As a scissor lift rises, the free ends of its arms roll 610 mm along steel channels that are 60 mm high inside, and four of these wheels per machine carry them, 800 a year. Each turns on a fixed 25 mm ground shaft by way of a wrapped dry bush, 28 mm outside and 25 mm long, and has 37 mm between the arm and the channel's web, where a circlip must fit too. With the load in the worst corner one wheel carries 5.4 kN, upward or downward, outdoors with dust in the channel.

The wheel has to run against either flange of the channel, so it nearly fills the height. At 59.2 mm diameter it leaves 0.8 mm, enough to turn freely on one flange without touching the other.

C45 bar is turned and bored in one chucking, then zinc plated. The bore is 28 mm for the bush's press fit.

A width of 30 mm houses the whole bush and leaves room for circlip and play. With 1.5 mm chamfers, 27 mm bears on the flange. That is 200 N/mm, and the contact pressure is 0.418 × √(200 × 206,000 / 29.6) = 490 MPa, which plain C45 takes without hardening. The bush sees 5,400 / (25 × 25) = 8.6 MPa.

The outer chamfers keep the edges from digging into the flange; the small ones in the bore lead the bush in.

CAD program (CadQuery, mm):

```python
"""Slide roller."""

import cadquery as cq

BUSH_D = 28
SLIDE_D = 59.2
SLIDE_W = 30

result = (
    cq.Workplane("XY")
    .circle(SLIDE_D / 2)
    .extrude(SLIDE_W)
    .faces("<Z or >Z")
    .edges()
    .chamfer(1.5)
    .cut(cq.Workplane("XY").circle(BUSH_D / 2).extrude(SLIDE_W))
    .edges(cq.selectors.RadiusNthSelector(0))
    .chamfer(0.5)
)
```
